The nose of a small robot car rolls on a 12 mm steel ball, and this cup keeps the ball in place. Heights are from the floor, radii from the ball's upright axis.

- A lid closes the cup from 13.7 up to the board at 14.9. It carries the car's weight through balls of its own.
- Four 3 mm steel balls are available to guide the large one sideways. The lid's legs stand over them at 45° to the screw line: 2.35 wide, from radius 6.3 to 8.0, down to 10.85.
- Two 2 mm thread-forming screws, 16.5 apart, come down through board and lid and reach 5.2 below the lid.
- Behind the cup, two sensor bodies begin 7.9 from the axis, from 3.4 to 9.2 to either side.
- The ball must turn freely, and stay in when the car is lifted.
- 3,000 a year, used on dusty desks.

Steel balls slide against this cup, so I mould it in acetal, which is slippery and takes thread-forming screws.

The ball's room has 0.2 mm of play. Below, it closes to an 8.5 mm mouth, too small for the 12 mm ball to drop through. The lip ends 0.9 mm above the floor, so a raised edge can catch it.

Each guide ball sits in a pocket behind a 2.6 mm window, narrower than the ball, and bears on the window's edges. It lies on a small rest that keeps it 0.1 mm above the height at which it would touch the large ball. Without the rest, the rolling ball could draw it down into a wedge and lock.

The body is 16.3 mm across, which passes the sensors' corners by about 0.4 mm. Two ears bring it to 22 mm and hold 1.6 mm pilot holes, 6.5 deep. The inside opens upward with slight draft, so one core forms it.

CAD program (build123d, mm):

```python
"""Caster cup. The floor is z = 0."""

import math
from build123d import *

HANG = (Align.CENTER, Align.CENTER, Align.MAX)
DRAFT = 1
WHEEL_D = 43
AXLE_Z = WHEEL_D / 2
MOTOR_H = 10
BOARD_T = 1.6
BOARD_TOP = AXLE_Z - MOTOR_H / 2
BOARD_Z = BOARD_TOP - BOARD_T
PITCH = 2.54
CASTER_D = 16.3
CASTER_W = 22
CASTER_SCREWS = 16.5
CASTER_LIP_Z = 0.9
CASTER_EAR_Z = 4.5
CASTER_ROUND = 2.2
CASTER_BLEND = 1  # from the cup into its ears
WINDOW_DRAFT = 2.2  # of the cup's wall beside its windows
BALL_D, SMALL_BALL_D, SMALL_BALL_RISE, BALL_PLAY, WINDOW_W = 12, 3, 24, 0.2, 2.6
LID_T, CASTER_PILOT, CASTER_PILOT_L, POCKET_PLAY = 1.2, 1.6, 6.5, 0.1
LOAD_BALL_RISE = 55
REST_R, REST_LIFT = 7.3, 0.1  # the balls in the windows lie on rests, just clear of the large one, so that it can't draw them down and wedge
BALL_CENTRES = (BALL_D + SMALL_BALL_D) / 2
SMALL_BALL_R, LOAD_BALL_R = (BALL_CENTRES * math.cos(math.radians(rise)) for rise in (SMALL_BALL_RISE, LOAD_BALL_RISE))
SMALL_BALL_Z, LOAD_BALL_Z = (BALL_D / 2 + BALL_CENTRES * math.sin(math.radians(rise)) for rise in (SMALL_BALL_RISE, LOAD_BALL_RISE))
GUIDE_BALL_Z = SMALL_BALL_Z + REST_LIFT
CUP_TOP = BOARD_Z - LID_T
WINDOW_SILL = SMALL_BALL_Z - SMALL_BALL_D / 2 - 0.6


def row(count, pitch=PITCH):
    return [(k - (count - 1) / 2) * pitch for k in range(count)]


def caster_pockets():
    """The four pockets of the small balls. Each ball bears on the edges of its window."""
    with BuildSketch() as pockets:
        with PolarLocations(SMALL_BALL_R - POCKET_PLAY, 4, 45):
            Circle((SMALL_BALL_D + POCKET_PLAY) / 2)
            Rectangle(SMALL_BALL_D, WINDOW_W, align=(Align.MIN, Align.CENTER))
    return pockets.sketch


def caster_ears():
    """The two ears, with the blends that run into the cup's wall."""
    with BuildSketch() as ears:
        Circle(CASTER_D / 2 - CASTER_BLEND / 3)
        SlotOverall(CASTER_W, CASTER_W - CASTER_SCREWS)
        fillet(ears.vertices().filter_by(lambda v: abs(v.Y) > 1 and abs(v.X) < CASTER_D / 2), CASTER_BLEND)
    return ears.sketch


lean = math.tan(math.radians(DRAFT / 2))
room = BALL_D / 2 + BALL_PLAY
lip_r = math.sqrt(room ** 2 - (BALL_D / 2 - CASTER_LIP_Z - 0.6) ** 2)
with BuildPart() as cup:
    with BuildSketch(Plane.XY.offset(CUP_TOP)):
        Circle(CASTER_D / 2)
    extrude(amount=WINDOW_SILL - CUP_TOP, taper=WINDOW_DRAFT)
    extrude(cup.faces().sort_by(Axis.Z)[0], amount=WINDOW_SILL - CASTER_LIP_Z, taper=DRAFT / 2)
    fillet(cup.edges().group_by(Axis.Z)[0], CASTER_ROUND)
    with BuildSketch(Plane.XY.offset(CUP_TOP)):
        add(caster_ears())
    extrude(amount=CASTER_EAR_Z - CUP_TOP, taper=DRAFT / 2)
    with BuildSketch(Plane.XY.offset(WINDOW_SILL)):
        add(caster_pockets())
    extrude(amount=CUP_TOP - WINDOW_SILL + 0.5, taper=-DRAFT / 2, mode=Mode.SUBTRACT)
    with BuildSketch(Plane.XY.offset(WINDOW_SILL)):  # a rest for the ball in each pocket
        Circle(REST_R)
    extrude(amount=GUIDE_BALL_Z - SMALL_BALL_D / 2 - WINDOW_SILL, taper=DRAFT)
    with BuildSketch(Plane.XZ):  # the ball's room and the lip that keeps it in
        with BuildLine():
            Polyline((room, BALL_D / 2), (room + lean * (CUP_TOP - BALL_D / 2), CUP_TOP), (0, CUP_TOP), (0, 0), (lip_r, 0), (lip_r, CASTER_LIP_Z + 0.6))
            RadiusArc((lip_r, CASTER_LIP_Z + 0.6), (room, BALL_D / 2), -room)
        make_face()
    revolve(axis=Axis.Z, mode=Mode.SUBTRACT)
    with Locations(*[(x, 0, CUP_TOP) for x in row(2, CASTER_SCREWS)]):
        Cylinder(CASTER_PILOT / 2, CASTER_PILOT_L, align=HANG, mode=Mode.SUBTRACT)

result = cup.part
```
